The mine detector's head hangs from a tilting bracket at the end of a robot arm. This part is the bracket's floor. Datum: the head's flat top, directly under the wrist pin; x forward, y along the pin.
- Head below: 1.8 kg, flat on top, four M5 screws from inside on a 50 mm square about the datum.
- Two upright cheeks above, each 30 × 8 with its middle at y ±29. Low down their front edge steps back to let the motor pass, so each foot is 23 × 8, from x = −15 to 8, with M4 threads at x = −10 and 3. The wrist pin is 40 above the datum.
- A motor's saddle above, held by M3 screws at x = 40.15, y = 7.5 and 14.5.
- The 22 mm motor lies along y, its axis at x = 20.15, 19.85 above the datum.
- Cables drop through a 13 mm hole at x = −14.
- One a year.

The motor sets the thickness: its underside is 19.85 − 11 = 8.85 above the head. A plate of 8 mm leaves 0.85 free and still gives the head's M5 screws 8 mm of thread.

The plate is 80 × 76. Across y it reaches 5 mm past the cheeks; at the front it ends 3.85 past the saddle's screws.

The cheeks are screwed from below, where the head must lie flat, so those four M4 heads sink 4.2 into the underside and 3.8 of metal stays above them. Head and saddle screws go into threads in the plate itself, so no nuts are needed in a place where no spanner fits.

I mill it from 6061-T6. Every hole and all four counterbores can be cut from the underside, so one set-up keeps the patterns true to each other.

The model, in CadQuery:

```python
"""Head plate."""

import math
import cadquery as cq

CLEAR = {2: 2.4, 3: 3.4, 4: 4.5, 5: 5.5, 6: 6.6, 8: 9}
COUNTERBORE = {2: 4.3, 3: 6.5, 4: 8, 5: 10, 6: 11}
MOTOR_SINK = 4.2
BLOCK_R = 17
WRIST_MODULE = 0.6
WRIST_TEETH = 77
PINION_TEETH = 18
SADDLE_Y = BLOCK_R + 1
WRIST_MOTOR_AT = WRIST_MODULE * (WRIST_TEETH + PINION_TEETH) / 2 * math.sqrt(0.5)  # ahead of the pin, and as far below it
CHEEK_Y = 29
CHEEK_SCREWS = (-10, 3)
WRIST_PLATE_T = 8
SADDLE_W = 14
SADDLE_SCREW = (20, 3.5)
HEAD_PLATE = (-36, 44)
WRIST_PLATE_W = 76
HEAD_SQUARE = 50
HEAD_CABLE = (-14, 13)

SADDLE_SPOTS = [(WRIST_MOTOR_AT + SADDLE_SCREW[0], SADDLE_Y - SADDLE_W / 2 + s * SADDLE_SCREW[1]) for s in (-1, 1)]
CHEEK_SPOTS = [(x, s * CHEEK_Y) for x in CHEEK_SCREWS for s in (-1, 1)]

plate = (
    cq.Workplane("XY", origin=(HEAD_PLATE[0], 0, 0))
    .box(HEAD_PLATE[1] - HEAD_PLATE[0], WRIST_PLATE_W, WRIST_PLATE_T, centered=(False, True, False))
    .edges("|Z")
    .fillet(3)
)
plate = (
    plate.faces("<Z")
    .workplane(origin=(0, 0, 0))
    .pushPoints(CHEEK_SPOTS)
    .cboreHole(CLEAR[4], COUNTERBORE[4], MOTOR_SINK)
)
plate = (
    plate.faces(">Z")
    .workplane(origin=(0, 0, 0))
    .pushPoints(SADDLE_SPOTS)
    .hole(3)
    .faces(">Z")
    .workplane(origin=(0, 0, 0))
    .rarray(HEAD_SQUARE, HEAD_SQUARE, 2, 2)
    .hole(5)
    .faces(">Z")
    .workplane(origin=(0, 0, 0))
    .pushPoints([(HEAD_CABLE[0], 0)])
    .hole(HEAD_CABLE[1])
)

result = plate
```
